- Two of these hold a swinging motor between them and tie a deck frame to the floor.
- Datum: cabinet front on the bench; y back, z up.
- Floor top z 18, frame underside z 263.5. Free length y 210 to 680.
- M4 screws, 13 mm left of the right face: from below at y 280, 420, 620; from above at y 230, 440, 600.
- Motor trunnion: an 8 mm shoulder in a bought 10 mm flanged bush at (444.2, 150.1). The motor's 600 N peak puts 300 N on each.
- A pin with a 10 mm head must pass sideways at (418.0, 190.4).
- M4 sensors: (517.7, 36.9) on one, (483.2, 90.0) on the other.
- A partition screws on with M4 at (227, 200) and (635, 200).
- Cables cross in front of and behind the motor.
- 240 a year, indoors.

A folded channel does both jobs: the web takes the trunnion and the two flanges take the screws. It is 2 mm steel, laser-cut, bent and zinc plated. At 300 N the 10 mm bush presses on 10 x 2 mm of edge, 15 N/mm², which is low for steel.

Both flanges point the same way and reach 21 mm from the right face. Every hole is in every piece, so one drawing serves both positions. The flanges hold self-clinching nuts, because the screws come from outside and nobody then has to hold a nut.

Two windows, 105 and 85 mm long and 190 high, let the cables through. Between them 185 mm of solid web remains round the trunnion. The pin passes a 16 mm hole. The trunnion's seat is finished in a jig after bending, so that it lines up with its partner's.

The model, in build123d:

```python
"""Bulkhead."""

from math import cos, radians, sin
from build123d import *

FOOT_H = 16
DECK_Z = 268
SKIN_T, CHASSIS_T, FRAME_T, BEND_R = 1.5, 2, 3, 2
TOWER_Y = 675
FLANGE = 20
FRAME_Y = 215
BULKHEAD_X, BULKHEAD_END = 36, TOWER_Y - 18
PIVOT_Y = 505
PIVOT_Z = 287
TILT = 30
ARC_R = 130
ARC_END = 48
TRUNNION_OFF = 48
TILT_SCREW = (25, 184)
CLINCH = {3: (4.2, 6.3, 1.5), 4: (5.4, 7.9, 2), 5: (6.4, 8.7, 2)}
X, Y, Z = Vector(1, 0, 0), Vector(0, 1, 0), Vector(0, 0, 1)
ADD = Mode.ADD
CUT = Mode.SUBTRACT


def grid(xs, ys, zs):
    """All points with these coordinates; each of the three is a number or several."""
    xs, ys, zs = ([v] if isinstance(v, (int, float)) else v for v in (xs, ys, zs))
    return [Vector(x, y, z) for x in xs for y in ys for z in zs]


def on_arc(angle, radius=ARC_R):
    """A point of the tilt arm's circle, so many degrees below the pivot's level."""
    return Vector(0, PIVOT_Y - radius * cos(radians(angle)), PIVOT_Z - radius * sin(radians(angle)))


FLOOR_Z = FOOT_H + CHASSIS_T
FRAME_Z = DECK_Z - SKIN_T
CLEVIS = on_arc(ARC_END)
PUSH_LEAN = ARC_END - TILT / 2
PUSH_WAY = Vector(0, -sin(radians(PUSH_LEAN)), cos(radians(PUSH_LEAN)))
PUSH = 2 * ARC_R * sin(radians(TILT / 2))
TRUNNION = CLEVIS - PUSH_WAY * TRUNNION_OFF
BULKHEAD_AT = (-BULKHEAD_X, BULKHEAD_X + CHASSIS_T)
PARTITION_X = BULKHEAD_AT[1]
BULKHEAD_FOOT_Y, BULKHEAD_TOP_Y, BULKHEAD_SCREW_X = (280, 420, 620), (230, 440, 600), -13
PARTITION_SCREWS = grid(PARTITION_X + SKIN_T, (FRAME_Y + 12, BULKHEAD_END - 22), 200)
TILT_SENSORS = [CLEVIS - PUSH_WAY * (TILT_SCREW[1] - push) for push in (1, PUSH - 3)]  # they watch the screw's tail


def moved(points, *offsets):
    return [p + Vector(offset) for offset in offsets for p in points]


def outline(*corners):
    """A sketch through corners (u, v) or (u, v, radius)."""
    with BuildSketch() as sketch:
        Polygon(*[c[:2] for c in corners], align=None)
        for u, v, *radius in corners:
            if radius and radius[0]:
                fillet(sketch.vertices().sort_by_distance((u, v, 0))[0], radius[0])
    return sketch.sketch


def window(us, vs, radius=0):
    return outline((us[0], vs[0], radius), (us[1], vs[0], radius), (us[1], vs[1], radius), (us[0], vs[1], radius))


def faces_of(line, t):
    """Both faces of a bent sheet: the line itself, and its offset by t to the right. A corner's third number is its inside radius."""
    ways = [(Vector(b[:2]) - Vector(a[:2])).normalized() for a, b in zip(line, line[1:])]
    near, far = [], []
    for corner, a, b in zip(line, ways[:1] + ways, ways + ways[-1:]):
        off = Vector(corner[:2]) + (a + b).cross(Z) * (t / (1 + a.dot(b)))
        radii = (0, 0) if a is b else (corner[2] + t, corner[2])[:: 1 if a.cross(b).Z < 0 else -1]
        near.append((*corner[:2], radii[0]))
        far.append((off.X, off.Y, radii[1]))
    return near, far


def folded(line, t):
    near, far = faces_of(line, t)
    return outline(*near, *far[::-1])


def prism(sketch, axis, reach, mode=ADD):
    """Extrudes a sketch along X (drawn in y, z), Y (in x, z) or Z (in x, y) between two coordinates."""
    plane = Plane.YZ if axis is X else Plane.XZ if axis is Y else Plane.XY
    extrude(Pos(axis * min(reach)) * (plane * sketch), abs(reach[1] - reach[0]), axis, mode=mode)


def along(point, way):
    return Location(Plane(point, z_dir=way))


def rods(d, points, way, length, mode=ADD):
    with Locations(*[along(p, way) for p in (points if isinstance(points, list) else [points])]):
        Cylinder(d / 2, length, align=(Align.CENTER, Align.CENTER, Align.MIN), mode=mode)


def holes(d, points, way, depth):
    rods(d, points, way, depth, CUT)


def clinched(m, points, way, depth):
    """Holes for self-clinching nuts."""
    holes(CLINCH[m][0], points, way, depth)


with BuildPart() as bulkhead:
    top, edge = FRAME_Z - FRAME_T, -FLANGE - 1
    prism(folded([(edge, top), (0, top, BEND_R), (0, FLOOR_Z, BEND_R), (edge, FLOOR_Z)], CHASSIS_T), Y, (FRAME_Y, BULKHEAD_END))
    for ys in ((240, 345), (530, 615)):
        prism(window(ys, (45, 235), 15), X, (-CHASSIS_T, 0), CUT)
    holes(10, TRUNNION, -X, CHASSIS_T)
    holes(16, CLEVIS, -X, CHASSIS_T)  # for the clevis pin to pass
    clinched(4, [*TILT_SENSORS, *moved(PARTITION_SCREWS, -X * (PARTITION_X + SKIN_T))], -X, CHASSIS_T)
    clinched(4, grid(BULKHEAD_SCREW_X, BULKHEAD_FOOT_Y, FLOOR_Z), Z, CHASSIS_T)
    clinched(4, grid(BULKHEAD_SCREW_X, BULKHEAD_TOP_Y, top), -Z, CHASSIS_T)

result = bulkhead.part
```
